Rear corner cover of a serving robot, which also holds its service controls. Heights are from the floor; the rest is from the column's axis, backward and to each side.

It fills the gap between two shells, 124 to 322 high. Their edges stand 95 aside and 237 back at the foot, 72 and 201 at the rim. It hangs on a metal tab with its top at 308, by two M4 screws from below, 20 aside and 202 back. A plate with its top at 186 has an 8.6 hole, 211 back, to steady it. Both shells rest on it at 129 and are screwed from below, 97 aside and 209 back. Under each shell's rim a rail, 304 to 319 high, ends level with the shell's edge. Between the shells a deck, 309 to 312 high, ends 184 back; the 1.4 mm sealing strip on its edge needs a face 1 mm away.

Controls need holes of 22.4 (rotary release), 19.4 (switch), 12.4 (breaker), 16.4 (charge socket) and 12.4 (beacon receiver, central, 226 high). Hands push with 50 N. Spilled drink drips from a plate edge 298 high, up to 218 back, and must miss the controls. 60 a year.

Hollows, bosses, a gutter and five flat faces on a curved wall would need a mould with many slides. At 60 a year I sinter it in PA12, then sand and paint it.

The wall is 2.5 mm, thickened to 4 behind each control, with a flat spot square to the surface so that nuts and heads seat. The release stands alone at 261 mm. Switch, receiver and breaker share the row at 226, about 33 mm apart, and the charge socket is low at 156.

Above them a gutter reaches in under the dripping edge. It falls 8 degrees from its middle to both sides and drains through 6 mm holes, 69 mm aside, into the upright channels beside the controls.

The top seats on the tab, with two threaded inserts. An arm lower down has an 8 mm peg for the plate's hole but stands 1.2 mm above the plate, so the tab always seats first. Two wings, 5 mm thick, carry the shells.

CAD program (build123d, mm):

```python
"""Service pod, drawn with backward along -y. Its gutter catches what drips off the top plate, and drains it out into the two channels, away from the controls."""

import functools
import math
from build123d import *

SIDES = (1, -1)  # right, left
UP = (Align.CENTER, Align.CENTER, Align.MIN)
DOWN = (Align.CENTER, Align.CENTER, Align.MAX)
INSERT_D, INSERT_L = 5, 8  # heat-set insert M4
WALL = 3
DOME_BACK = 231  # each neighbouring shell is turned about an axis this far beyond the column, seen from that shell
SHELL_Z = 124
RIM_Z = 322
SHELL_HALF = (158, 153, 138)  # half width at foot, middle and rim
POD_R, POD_BOW, POD_HALF = 265, 498, (58, 34)  # crown at the foot, its bow, half width at foot and top
POD_FLANK = [(9, 6), (17, 18), (31.5, 25), (37, 32)]  # from the crown's edge, across and inward: bevel, channel side, channel floor, lip
POD_FLANK_INSIDE = [(-1, 3), (7, 8.2), (15, 20.2), (29.7, 27.4), (38, 38)]
POD_WALL, POD_FOOT_T, POD_BACK, SHOULDER_BACK, SHOULDER_HALF = 2.5, 3, 185, 204, 44
POD_SCREW, POD_INSERT, POD_PEG = (69, 187), (20, 202), 211  # aside and back: the screws that hold the tab down, the pod's inserts; and how far back the peg is
POD_LEDGE, POD_ARM_GAP, POD_PEG_L = (120, 13), 1.2, 7  # the ledge lies on the tab; the arm only steadies the pod by its peg, and stays clear of the middle plate
WING_T = 5
WING_R = 8
WING_HOLE_D = 5.5
CONTROLS = {"release": (261, 0, 22.4), "switch": (226, -7.5, 19.4), "receiver": (226, 0, 12.4), "breaker": (226, 7.5, 12.4), "socket": (156, 0, 16.4)}  # height, turn and hole in the rear pod
CONTROL_PANEL_T = 4
GUTTER_Z, GUTTER_FALL, GUTTER_BACK, GUTTER_T, GUTTER_LIP, DRAIN_X, DRAIN_D = 283, 8, 188, 2, 4, 69, 6  # the roof over those controls
BLOCK_HOLE_R = 440
BLOCK_TURN = 17.5
RECESS_DEPTH = 5
BASE_Z = 65
BASE_T = 5
PLATE_T = 4
POST_L = 112
FLOOR = BASE_Z + BASE_T
MIDDLE_Z = FLOOR + POST_L
MIDDLE_TOP = MIDDLE_Z + PLATE_T
TOP_Z = MIDDLE_TOP + POST_L
TOP_T = 6
TOP = TOP_Z + TOP_T
DECK_Z = TOP + RECESS_DEPTH + WALL


class Via(tuple):
    """A point that an arc passes through, between two corners of an outline."""


def outline(points, plane=Plane.XY):
    """A closed sketch through corners, with an arc wherever a Via stands between two."""
    ring = [*points, points[0]]
    with BuildSketch(plane) as sketch:
        with BuildLine():
            for k, (a, b) in enumerate(zip(ring, ring[1:])):
                if isinstance(b, Via):
                    ThreePointArc(a, tuple(b), ring[k + 2])
                elif not isinstance(a, Via):
                    Line(a, b)
        make_face()
    return sketch.sketch


def mirrored(points):
    """The left half of an outline whose right half is given."""
    return [type(p)((-p[0], p[1])) for p in reversed(points)]


def turned(point, angle):
    c, s = math.cos(math.radians(angle)), math.sin(math.radians(angle))
    return type(point)((point[0] * c - point[1] * s, point[0] * s + point[1] * c))


def both(points):
    return [(s * x, y) for s in SIDES for x, y in points]


def shifted(points, by):
    return [(x + by[0], y + by[1]) for x, y in points]


def about_dome(radius, angle):
    return (radius * math.sin(math.radians(angle)), DOME_BACK - radius * math.cos(math.radians(angle)))


def turned_part(profile):
    """A solid of revolution about z from (radius, z) corners."""
    with BuildPart() as part:
        revolve(outline(profile, Plane.XZ), Axis.Z)
    return part.part


def pod_edge(z):
    """The edge of the pod's crown at a height, and how far out the crown's middle lies."""
    crown = POD_R - POD_BOW + math.sqrt(POD_BOW**2 - (z - SHELL_Z) ** 2)
    half = POD_HALF[0] + (POD_HALF[1] - POD_HALF[0]) * ((z - SHELL_Z) / (RIM_Z - SHELL_Z)) ** 2
    return (half, -math.sqrt(crown**2 - half**2)), crown


def along_pod(section, z0, z1):
    with BuildPart() as part:
        loft([outline(section(z), Plane.XY.offset(z)).face() for z in (z0 + (z1 - z0) * k / 6 for k in range(7))])
    return part.part


def pod_outside(z):
    edge, crown = pod_edge(z)
    right = [edge, *shifted(POD_FLANK, edge)]
    return [*right, *mirrored(right), Via((0, -crown))]


def pod_inside(z):
    edge, crown = pod_edge(z)
    right = shifted(POD_FLANK_INSIDE, edge)
    return [*right, *mirrored(right), Via((0, POD_WALL - crown))]


TAB_TOP, TAB_SCREWS, POD_INSERTS = TOP + PLATE_T, *(both([(x, -y)]) for x, y in (POD_SCREW, POD_INSERT))
WING_AT = turned(about_dome(BLOCK_HOLE_R, -BLOCK_TURN), 60)


@functools.cache
def pod_body():
    foot_edge = pod_edge(SHELL_Z)[0]
    rail_end = [turned((-SHELL_HALF[2] - 0.5, y), 60) for y in (-100, -220)]
    with BuildPart() as part:
        add(along_pod(pod_outside, SHELL_Z, RIM_Z))
        add(along_pod(pod_inside, SHELL_Z + POD_FOOT_T, DECK_Z - WALL), mode=Mode.SUBTRACT)
        with Locations((0, -POD_BACK, TAB_TOP)):
            Box(*POD_LEDGE, RIM_Z - TAB_TOP, align=(Align.CENTER, Align.MAX, Align.MIN))
        hollow = [(-POD_BACK - 4, TOP), (-POD_BACK - 4, DECK_Z - WALL), (-SHOULDER_BACK - 2, RIM_Z - POD_WALL), (-216, RIM_Z - POD_WALL), (-223, TOP)]
        extrude(outline(hollow, Plane.YZ), amount=SHOULDER_HALF - 8, both=True, mode=Mode.SUBTRACT)
        with Locations(*[(x, y, TAB_TOP) for x, y in POD_INSERTS]):
            Cylinder(5.5, RIM_Z - TAB_TOP - 1, align=UP)
            Cylinder(INSERT_D / 2, INSERT_L + 1, align=UP, mode=Mode.SUBTRACT)
        slope = [(-POD_BACK + 1, DECK_Z), (-POD_BACK - 1, DECK_Z), (-SHOULDER_BACK - 2, RIM_Z + 1), (-POD_BACK + 1, RIM_Z + 1)]
        extrude(outline(slope, Plane.YZ), amount=100, both=True, mode=Mode.SUBTRACT)
        for s in SIDES:
            notch = [(s * SHOULDER_HALF, DECK_Z), (s * 100, DECK_Z), (s * 100, RIM_Z + 1), (s * (SHOULDER_HALF - 4), RIM_Z + 1)]
            extrude(outline(notch, Plane.XZ), amount=300, dir=(0, -1, 0), mode=Mode.SUBTRACT)
            room = [(s * x, y) for x, y in (*rail_end, (140, -100))]
            extrude(outline(room, Plane.XY.offset(TOP - 1)), amount=30, dir=(0, 0, 1), mode=Mode.SUBTRACT)
            tip = shifted([turned((WING_R, 0), a) for a in (-35, 40, 115)], WING_AT)
            wing = [*shifted([(10, 38), (10, 16), (15, 19), (30, 26), (35, 32)], foot_edge), tip[0], Via(tip[1]), tip[2]]
            extrude(outline(wing if s > 0 else mirrored(wing), Plane.XY.offset(SHELL_Z)), amount=WING_T, dir=(0, 0, 1))
            with Locations((s * WING_AT[0], WING_AT[1], SHELL_Z)):
                Cylinder(WING_HOLE_D / 2, WING_T, align=UP, mode=Mode.SUBTRACT)
        with Locations((0, -POD_PEG + 9, MIDDLE_TOP + POD_ARM_GAP)):
            Box(20, pod_edge(MIDDLE_TOP)[1] - POD_PEG + 7.5, 5, align=(Align.CENTER, Align.MAX, Align.MIN))
        with Locations((0, -POD_PEG, MIDDLE_TOP + POD_ARM_GAP)):
            add(turned_part([(0, 0), (4, 0), (4, 1 - POD_PEG_L), (3, -POD_PEG_L), (0, -POD_PEG_L)]))
    return part.part


def control_plane(name):
    """The spot face for one of the controls on the rear pod, square to its crown."""
    z, turn, _ = CONTROLS[name]
    lean = math.asin((z - SHELL_Z) / POD_BOW)
    face = Plane((0, -pod_edge(z)[1], z), x_dir=(1, 0, 0), z_dir=(0, -math.cos(lean), math.sin(lean)))
    return Plane(Rot(Z=turn) * face.location).offset(-1)


def gutter_level(x):
    return GUTTER_Z - abs(x) * math.tan(math.radians(GUTTER_FALL))


def gable(low, high):
    """A layer between two heights over the gutter's floor, which falls from the middle to both sides."""
    edge = [(x, gutter_level(x)) for x in (-100, 0, 100)]
    with BuildPart() as part:
        extrude(outline(shifted(edge, (0, low)) + shifted(edge[::-1], (0, high)), Plane.XZ), amount=300, dir=(0, -1, 0))
    return part.part


def gutter_plan(z):
    """It runs in the middle of the pod's wall, and reaches in under the top plate's tongue."""
    edge, crown = pod_edge(z)
    wall = shifted([((a + u) / 2, (b + v) / 2) for (a, b), (u, v) in zip([(0, 0), *POD_FLANK], POD_FLANK_INSIDE[:-1])], edge)
    right = [*wall, (wall[-1][0], -GUTTER_BACK)]
    return [*right, *mirrored(right), Via((0, POD_WALL / 2 - crown))]


with BuildPart() as pool:
    with Locations((0, -GUTTER_BACK - GUTTER_T)):
        Box(2 * DRAIN_X + DRAIN_D + 1, POD_R, RIM_Z, align=(Align.CENTER, Align.MAX, Align.MIN))
    add(gable(0, GUTTER_LIP + 1), mode=Mode.INTERSECT)
with BuildPart() as part:
    add(along_pod(gutter_plan, GUTTER_Z - 20, GUTTER_Z + 10))
    add(gable(-GUTTER_T, GUTTER_LIP), mode=Mode.INTERSECT)
    add(pool.part, mode=Mode.SUBTRACT)
    add(pod_body())
    with Locations(Plane.XZ.offset(GUTTER_BACK + 15)), Locations(*both([(DRAIN_X, gutter_level(DRAIN_X) + DRAIN_D / 2 - 0.7)])):
        Cylinder(DRAIN_D / 2, 20, align=UP, mode=Mode.SUBTRACT)
    for name, (*_, hole) in CONTROLS.items():
        with Locations(control_plane(name)):
            Cylinder(hole / 2 + 7, CONTROL_PANEL_T, align=DOWN)
            Cylinder(hole / 2 + 5, 3, align=UP, mode=Mode.SUBTRACT)
            Cylinder(hole / 2, 12, mode=Mode.SUBTRACT)

result = part.part
```
